A display figure's hollow sheet-metal torso hangs on a steel column inside it. Two identical brackets, one above the other, make the connection.

Datum: centre of the column's rear face, y to the rear.
- Column: 186 mm wide, its sides running 48 mm forward from this face. Two M5 screws at x ±78 enter threads in it from behind.
- Torso: side skins 1 mm thick, inner faces at x ±129. One M5 screw on each side comes from outside, at y −19, level with the column's screws. The torso is closed when it goes on, so nobody can reach inside to hold a nut.
- The torso's rear skin is 22 mm behind the column's face.

When someone pushes the head, the upper bracket takes 200 N, forward or sideways. Dry. 800 a year.

A wide U reaches round the column and offers each skin a flat face. I laser-cut it from 4 mm 5052 and bend it twice: 256 mm across, 34 deep, 30 high. That leaves 1 mm to each skin, so the torso slips on and the screws draw the skin in.

The back has two 5.5 mm holes for the column's screws. Each leg has a 6.4 mm hole for a self-clinching M5 nut, since no hand can reach inside.

The thickness follows from the forward push. Each leg passes on 100 N, 50 mm outboard of the column's screw, which makes 5 N m in the back. On the 30 × 4 mm section, less the screw's hole, that is 77 MPa, 40% of yield. The back ends 4 mm behind the column, well clear of the rear skin.

The model, in build123d:

```python
"""Torso bracket. The origin lies 3 mm in front of the column's rear face, level with the screws; y runs to the rear, z up."""

import math
from build123d import *

SHELL_GAP = 1
CLINCH_HOLE = {4: 5.4, 5: 6.4}
TORSO_W = 260
TORSO_T = 1
WEB_Y = 362
COLUMN_T = 3
BRACKET_Z, BRACKET_T, BRACKET_PITCH, BRACKET_SCREW_Y = (310, 590), 4, 156, 346


def toward(length, degrees):
    return length * math.cos(math.radians(degrees)), length * math.sin(math.radians(degrees))


BRACKET_W = TORSO_W - 2 * (TORSO_T + SHELL_GAP)
CLEAR = {3: 3.4, 4: 4.5, 5: 5.5, 6: 6.6, 8: 9}      # clearance holes
DOWN = (Align.CENTER, Align.CENTER, Align.MAX)


def strip(t, start, heading, *moves):
    """The section of a bent sheet. A move is a straight length or a bend (degrees to the left, inside radius); the metal lies left of the path."""
    def path(left):
        at, way, edges = Vector(*start) + Vector(*toward(left, heading + 90)), heading, []
        for move in moves:
            if isinstance(move, tuple):
                turn, radius = move[0], move[1] + (t - left if move[0] > 0 else left)
                normal = math.copysign(90, turn)
                centre = at + Vector(*toward(radius, way + normal))
                half, end = (centre + Vector(*toward(radius, way - normal + turn * k)) for k in (0.5, 1))
                edges.append(Edge.make_three_point_arc(at, half, end))
                at, way = end, way + turn
            else:
                edges.append(Edge.make_line(at, at := at + Vector(*toward(move, way))))
        return edges

    a, b = path(0), path(t)
    face = Face(Wire([*a, Edge.make_line(a[-1] @ 1, b[-1] @ 1), *b, Edge.make_line(b[0] @ 0, a[0] @ 0)]))
    return face if face.normal_at().Z > 0 else -face


def channel(width, depth, t, r):
    """A U with its back on y = 0 and its legs toward -y."""
    return strip(t, (width / 2, -depth), 90, depth - r - t, (90, r), width - 2 * (r + t), (90, r), depth - r - t)


def holes(plane, points, d, depth=None):
    """Round holes, sunk from the plane against its normal, or right through."""
    with BuildPart(mode=Mode.PRIVATE) as drills:
        with Locations(plane), Locations(*points):
            Cylinder(d / 2, depth or 1500, align=DOWN if depth else Align.CENTER)
    return drills.part


BRACKET_SCREWS = [(side * BRACKET_PITCH / 2, z) for z in BRACKET_Z for side in (-1, 1)]

with BuildPart() as part:
    with BuildSketch(), Locations((0, COLUMN_T + BRACKET_T)):
        add(channel(BRACKET_W, 34, BRACKET_T, BRACKET_T))
    extrude(amount=15, both=True)
    add([holes(Plane.XZ, [(x, 0) for x, _ in BRACKET_SCREWS[:2]], CLEAR[5]), holes(Plane.YZ, [(BRACKET_SCREW_Y - WEB_Y, 0)], CLINCH_HOLE[5])], mode=Mode.SUBTRACT)

result = part.part
```
